Each arm of a vehicle lift ends in a flat steel eye, 25 mm thick with a 36 mm hole, whose top is 74 mm above the floor when lowered. A round lifting pad sits on it. Design the piece between the two.

1. The pad is a rubber disc, 16 mm thick, on a steel plate 8 mm thick and 125 mm across with a 25 mm centre hole. One M6 screw from above holds the rubber.
2. The rubber's top must come 110 to 120 mm above the floor.
3. The mechanic lifts the pad out by hand to put spacers under it. Their sockets are 35 mm wide and 27 mm deep.
4. Load: 16.7 kN in the proof test, possibly on the plate's rim.
5. Water, salt and oil get at it.
6. 4,000 a year.

It is one turned piece in S355: a peg below, a shoulder in the middle, a spigot on top.

The peg is 34.5 mm across, so it drops freely into the eye and the spacers' sockets, and gravity alone holds it. It is 25 mm long, the eye's full thickness, and chamfered to find the hole. If the load sits on the pad's rim, it tips the stem about the shoulder's edge with 16.7 kN x 32.5 mm = 543 Nm. The peg then bends at about 135 MPa.

The shoulder is 60 mm across and bears on the eye at 9 MPa. Its 17 mm height brings the rubber's top to 74 + 17 + 8 + 16 = 115 mm.

A 24.7 mm spigot centres the plate, which is welded on. An M6 thread down its middle takes the pad's screw. Stem and plate are zinc plated together after welding.

The part in FreeCAD (millimetres):

```python
"""Pad stem, upright; z = 0 is the shoulder's top, 91 mm above the floor when the arm is lowered."""

import FreeCAD as App
import Part
from FreeCAD import Vector

EYE_T = 25
STEM_D = 34.5
STEM_SHOULDER = (60, 17)
STEM_SPIGOT = 25
PAD_PLATE_T = 8

(d, t), low = STEM_SHOULDER, -STEM_SHOULDER[1] - EYE_T

stem = Part.makeCylinder(STEM_D / 2, EYE_T, Vector(0, 0, low))
stem = stem.makeChamfer(1.5, [e for e in stem.Edges if e.CenterOfMass.z < low + 0.1])
shoulder = Part.makeCylinder(d / 2, t, Vector(0, 0, -t))
spigot = Part.makeCylinder((STEM_SPIGOT - 0.3) / 2, PAD_PLATE_T)

# M6
top, down = Vector(0, 0, PAD_PLATE_T), Vector(0, 0, -1)
tap_drill = Part.makeCylinder(5 / 2, PAD_PLATE_T + 10, top, down)
thread = Part.makeCylinder(6 / 2, PAD_PLATE_T + 6, top, down)

result = stem.multiFuse([shoulder, spigot]).cut(tap_drill).cut(thread).removeSplitter()
Part.show(result)
```
